Design the axle for one wheel of a rail trolley. All four wheels use it, and two are driven. x runs outward from the inboard face of the inner bearing.

- Two 6002 bearings (bore 15 mm) at x 0 to 9 and 18 to 27, with a sleeve between their inner rings. They are already in the hub when the axle goes in from the wheel's side.
- Lip seal for a 20 mm shaft at x 30 to 34.
- Coupling hub, bore 8 mm, at x −13 to −5, with an M4 set screw.
- Insulating disc against x 43, with a recess 30 mm wide and 3 mm deep, two 4 mm dowels on a 20 mm circle and a central M5 screw.
- Peak torque 3 N m. Worst wheel load 300 N upward at x 58, with 105 N sideways at a radius of 44.5 mm.
- Wet and salty; 80 a year.

Salt and a rubbing seal lip ask for stainless steel; 303 turns well. All seats are turned in one chucking, so they run true to each other, and the axle is passivated.

The diameters grow toward the wheel, because the axle enters from there: 8 mm for the coupling, 15 for the bearings, 20 under the seal and a 30 mm flange that centres the disc. The shoulder at x 27 stops the outer bearing. A circlip groove just inboard of x 0 holds the axle in.

In bending, the worst section is the 15 mm diameter in the middle of the outer bearing: (300 × 35.5 + 105 × 44.5) / 331 mm³ = 46 MPa. On the 8 mm stub a milled flat takes the set screw and leaves 7.3 mm, so 3 N m make about 39 MPa of shear. That equals 39 × √3 = 68 MPa of tension, the higher stress of the two, and 303 yields at about 200 MPa.

The dowels carry the torque with 150 N each, and the M5 screw only clamps.

The model, in CadQuery:

```python
"""Axle, turned about z, which runs outward like the brief's x; x 0 lies at z = 37 (SEAT_START)."""

import cadquery as cq

PITCH = {3: 0.5, 4: 0.7, 5: 0.8, 6: 1, 8: 1.25, 12: 1, 16: 1}  # M12 and M16 are fine threads
PILOT_PLAY = 0.04
PIN_PRESS = 0.03
BEARING_PRESS = 0.01
SEAT_START = 37
SPACER = 9
WHEEL_BEARING = (15, 32, 9)
CAP_SPIGOT = 2
SEAL = (20, 28, 4)
OUTER_BEARING = SEAT_START + WHEEL_BEARING[2] + SPACER
HUB_END = OUTER_BEARING + WHEEL_BEARING[2] + CAP_SPIGOT
AXLE_FLANGE, AXLE_FLANGE_START, AXLE_END, DOWEL_RADIUS = 30, 72, 80, 10
DRIVE_SHAFT = 8
SHAFT_FLAT = 3.3
COUPLING_START = 7
COUPLING_HUB = 8
COUPLING_JAW = 9
AXLE_START = COUPLING_START + COUPLING_HUB + COUPLING_JAW


def turned(points):
    """A piece turned about z from its (radius, z) corners."""
    return cq.Workplane("XZ").polyline(points).close().revolve(360, (0, 0, 0), (0, 1, 0))


def pilot(kind, d, depth):
    """Diameter and depth of the drill that opens a hole."""
    if kind == "tap":
        return round(d - PITCH[d] + 0.01, 1), depth + 1.6 * PITCH[d]
    return round(20 * (d - 0.1)) / 20, depth + 0.6


def drilled(kind, d, depth):
    """The room that a blind hole takes, down from the origin."""
    core, reach = pilot(kind, d, depth)
    return turned([(0, 0), (d / 2, 0), (d / 2, -depth), (core / 2, -depth), (core / 2, -reach), (0, -reach - 0.3 * core)])


DOWELS = [(0, DOWEL_RADIUS), (0, -DOWEL_RADIUS)]
AXLE_STEP, CIRCLIP = AXLE_START + COUPLING_HUB + 1, (14.3, 19.5, 1)  # DIN 471 for 15
AXLE_GROOVE = (SEAT_START - CIRCLIP[2] - 0.3, SEAT_START - 0.2)

stub, seat, land, flange = (DRIVE_SHAFT - 0.02) / 2, (WHEEL_BEARING[0] + BEARING_PRESS) / 2, SEAL[0] / 2, (AXLE_FLANGE - PILOT_PLAY) / 2
(groove, wall), shoulder = AXLE_GROOVE, HUB_END - CAP_SPIGOT

axle = turned([
    (0, AXLE_START),
    (stub - 0.5, AXLE_START), (stub, AXLE_START + 0.5),
    (stub, AXLE_STEP),
    (seat - 0.8, AXLE_STEP), (seat, AXLE_STEP + 0.8),
    (seat, groove), (CIRCLIP[0] / 2, groove),
    (CIRCLIP[0] / 2, wall), (seat, wall),
    (seat, shoulder),
    (land - 0.8, shoulder), (land, shoulder + 0.8),
    (land, AXLE_FLANGE_START),
    (flange - 0.5, AXLE_FLANGE_START), (flange, AXLE_FLANGE_START + 0.5),
    (flange, AXLE_END - 0.6), (flange - 0.6, AXLE_END),
    (0, AXLE_END),
])

axle = axle.cut(
    cq.Workplane("XY")
    .box(2, DRIVE_SHAFT, COUPLING_HUB, centered=(False, True, False))
    .translate((SHAFT_FLAT, 0, AXLE_START))
)

for x, y in DOWELS:
    axle = axle.cut(drilled("ream", 4 - PIN_PRESS, 5).translate((x, y, AXLE_END)))
axle = axle.cut(drilled("tap", 5, 13).translate((0, 0, AXLE_END)))

result = axle
```
